The lacquer and solvent tanks stand on the floor of the machine's front bay, and a leak must be caught beneath them. Design the body of the catch basin, 200 a year; separate end plates will close its front and rear.

The datum is the basin's middle, x to the right and y to the rear. A weighing scale, 240 x 240 mm and 45 high, stands with its middle at x = 65 left, y = 100 forward, and carries the lacquer tank. The solvent tank is 120 mm across, its lid 144, at x = 135 right, y = 10 rear. Together they weigh about 20 kg.

The bay offers 235 mm to the left, 220 to the right and 265 to the front. Keep the rim below 60 mm so that tanks lift out easily. It must hold the lacquer tank's full 3.8 L with everything standing in it, and resist solvents.

What matters is the floor area left round the tanks. I make the basin 430 mm wide and 500 long, which takes the scale and the solvent tank with its lid and stays inside the bay. Inside, that is 427 x 500 = 213,500 mm². Scale and solvent tank cover 68,900 of it, so 144,600 remain.

At that area 3.8 L stands 26 mm deep. With sides 40 mm high, 38.5 inside, it holds 5.6 L: a margin for a floor that isn't quite level, and the rim is still low enough to lift a tank over.

The material is 1.5 mm stainless 304, for the solvents. The bay's floor carries the weight, so the sheet needn't be thicker. It is laser-cut and folded up along two sides only. That makes a plain channel with no corner to notch, and leaves straight, open ends where the end plates can be welded tight.

The width is set by the solvent tank's lid, which reaches 207 mm to the right. A basin 410 mm wide would take the tank's base, but the lid would reach 3.5 past the wall's inner face, and a leak that runs off the lid there would drip onto the bay's floor. At 430 mm the wall's inner face stands at 213.5, and its outer face at 215 is still inside the bay's 220. The end plates must be 430 mm wide too.

The model, in build123d:

```python
"""Bund."""

from itertools import pairwise
from build123d import *

def about(size, middle=0):
    return middle - size / 2, middle + size / 2


def length(span):
    return span[1] - span[0]


SHEET = 1.5
BUND_X, BUND_Y, BUND_H = (-380, 50), (-660, -160), 40  # reaches past the solvent tank's lid; round the scale and the tanks, the bund holds 5.6 L


def outline(points, plane=Plane.XY):
    """A sketch through corners (u, v), or (u, v, radius) where they are rounded."""
    with BuildSketch(plane) as sketch:
        Polygon(*[p[:2] for p in points], align=None)
        for radius in {p[2] for p in points if len(p) > 2 and p[2]}:
            fillet([sketch.vertices().sort_by_distance(p[:2])[0] for p in points if p[2:] == (radius,)], radius)
    return sketch.sketch


def prism(points, axis, span, mode=Mode.ADD):
    """Extrudes an outline along an axis; its corners are (y, z), (x, z) or (x, y)."""
    plane, way = {"X": (Plane.YZ, Vector(1, 0, 0)), "Y": (Plane.XZ, Vector(0, 1, 0)), "Z": (Plane.XY, Vector(0, 0, 1))}[axis]
    extrude(outline(points, Plane(way * span[0], plane.x_dir, plane.z_dir)), length(span), dir=way, mode=mode)


def folded(path, t=SHEET, r=None):
    """The section of a folded sheet: path is one face, the metal lies to its left, r is the inside radius."""
    r, points = r or t, [Vector(p) for p in path]
    ways = [(b - a).normalized() for a, b in pairwise(points)]
    lefts = [Vector(-way.Y, way.X) for way in ways]
    inner = [points[0] + lefts[0] * t, *(p + (a + b) * (t / (1 + a.dot(b))) for p, a, b in zip(points[1:], lefts, lefts[1:])), points[-1] + lefts[-1] * t]
    radii = [0, *(r + t if a.cross(b).Z > 0 else r for a, b in pairwise(ways)), 0]
    return [(p.X, p.Y, q) for p, q in zip(points, radii)] + [(p.X, p.Y, q and 2 * r + t - q) for p, q in zip(inner, radii)][::-1]


def trough(w, high, long):
    """A folded channel along y, open at the top."""
    prism(folded([(-w / 2, high), (-w / 2, 0), (w / 2, 0), (w / 2, high)]), "Y", about(long))


with BuildPart() as part:
    trough(length(BUND_X), BUND_H, length(BUND_Y))

result = part.part
```
